- Closes one end of a tilling rotor's hood and carries the rotor's bearing. It must come off so that the rotor can slide out sideways.
- Datum: rotor axis, y rearward, z up.
- Hood roof underside at z 695, front edge at y −610; rear frame at y 785.
- Bearing housing: 209.9 mm spigot, eight M16 on a 254 mm circle.
- Hood cleats inside, M20: (−535, −350, −245, 570, 700; 615), (700, 425), (700, 255).
- Three 90 × 25 mm bars are welded on outside, flush with the top and rear edges. Eight M20 bolts draw them against the roof and the rear frame.
- Skid outside, M20: (−340, 55), (345, −35), (560, 80). Its sole's underside is at z −260.
- Chain case, left only, M16: (440.5, 435.6), (−57.5, 616.9).
- Guard, left only, M12: (−188, 365), (−188, 580). Bracket, M12: y −585 and −545, z 245 and 295.
- Bearing load: 28 kN from shocks plus 31 kN chain pull.
- Soil, stones, blast. 10 a year.

One plate has to seal the hood's end, hold a bearing and take the skid. I cut it by laser from 25 mm S355. It weighs about 230 kg, so it is handled by crane.

The outline fills the space from roof to rear frame. Its lower edge is at z −250, 10 mm above the skid's underside, so the skid meets the ground first. The bottom corners are cut away with 80 mm radii.

The seven cleat bolts pass through 22 mm holes into threads in the hood, so the plate comes off from outside. The eight bolts of the welded bars must come out too; they bring the plate back to its place against roof and frame. The bars are pieces of their own, so the model shows the plate without them. The bearing housing, skid, case and guards screw into tapped holes in the plate. An M16 thread 25 mm deep is over 1.5 diameters.

The 210 mm bearing hole is bored in line with the opposite one on the assembled hood, because it sets the rotor's axis. Both sides use the same plate; the chain case and guard holes have nothing to hold on the right. These four go right through and would let soil and stones out, so two M16 and two M12 set screws, 20 mm long, close them. The screws have no seat to tighten against, so thread locker holds them.

The part in CadQuery (millimetres):

```python
"""Side plate."""

import math
import cadquery as cq

SIDES = (1, -1)  # left, right
CENTRE = [(0, 0)]


def polar(r, angle, at=(0, 0)):
    return at[0] + r * math.cos(math.radians(angle)), at[1] + r * math.sin(math.radians(angle))


def heading(a, b):
    return math.degrees(math.atan2(b[1] - a[1], b[0] - a[0]))


def swung(point, angle, at=(0, 0)):
    """A point of a frame that lies at `at` and is turned by `angle`."""
    return polar(math.hypot(*point), heading((0, 0), point) + angle, at)


def ring(pcd, count, start=0, at=(0, 0)):
    return [polar(pcd / 2, start + 360 * k / count, at) for k in range(count)]


def grid(across, along):
    return [(a, b) for a in across for b in along]


def pair(*sizes):
    return [s * size for s in SIDES for size in sizes]


CLEAR = {3: 3.4, 5: 5.5, 6: 6.6, 8: 9, 10: 11, 12: 13.5, 16: 17.5, 20: 22, 24: 26}  # ISO 273 medium
HOUSING_SPIGOT = 210
HOUSING_BOLTS = ring(254, 8, 22.5)
SIDE_T = 25
HOOD_FRONT = -610
ROOF_Z = 695
FRONT_CLEAT_BOLTS, REAR_CLEAT_BOLTS = [(-535, 615), (-350, 615), (-245, 615)], [(570, 615), (700, 615), (700, 425), (700, 255)]
STOP_BOLTS = grid((-585, -545), (245, 295))
FRAME_FRONT = 785
SKID_SIDE_BOLTS = [(-340, 55), (345, -35), (560, 80)]
CASE_LEAN = 20
CASE_EARS = grid(pair(265), [560])
BOX_FRONT = -140
BOX_FRONT_BOLTS = grid([BOX_FRONT - 48], (365, 580))

piece = (
    cq.Workplane("YZ")
    .polyline([(HOOD_FRONT, ROOF_Z), (HOOD_FRONT, 130), (-225, -250), (395, -250), (FRAME_FRONT, -70), (FRAME_FRONT, ROOF_Z)])
    .close()
    .extrude(SIDE_T)
    .edges(cq.selectors.NearestToPointSelector((SIDE_T / 2, HOOD_FRONT, 130)))
    .fillet(20)
    .edges("|X and <Z")
    .fillet(80)
)

piece = (
    piece.pushPoints(CENTRE)
    .circle(HOUSING_SPIGOT / 2)
    .cutBlind(SIDE_T)
    .pushPoints(HOUSING_BOLTS + [swung(p, -CASE_LEAN) for p in CASE_EARS])
    .circle(16 / 2)
    .cutBlind(SIDE_T)
    .pushPoints(FRONT_CLEAT_BOLTS + REAR_CLEAT_BOLTS)
    .circle(CLEAR[20] / 2)
    .cutBlind(SIDE_T)
    .pushPoints(SKID_SIDE_BOLTS)
    .circle(20 / 2)
    .cutBlind(SIDE_T)
    .pushPoints(BOX_FRONT_BOLTS + STOP_BOLTS)  # on the right, set screws close the holes of chain case and guard
    .circle(12 / 2)
    .cutBlind(SIDE_T)
)

result = piece
```
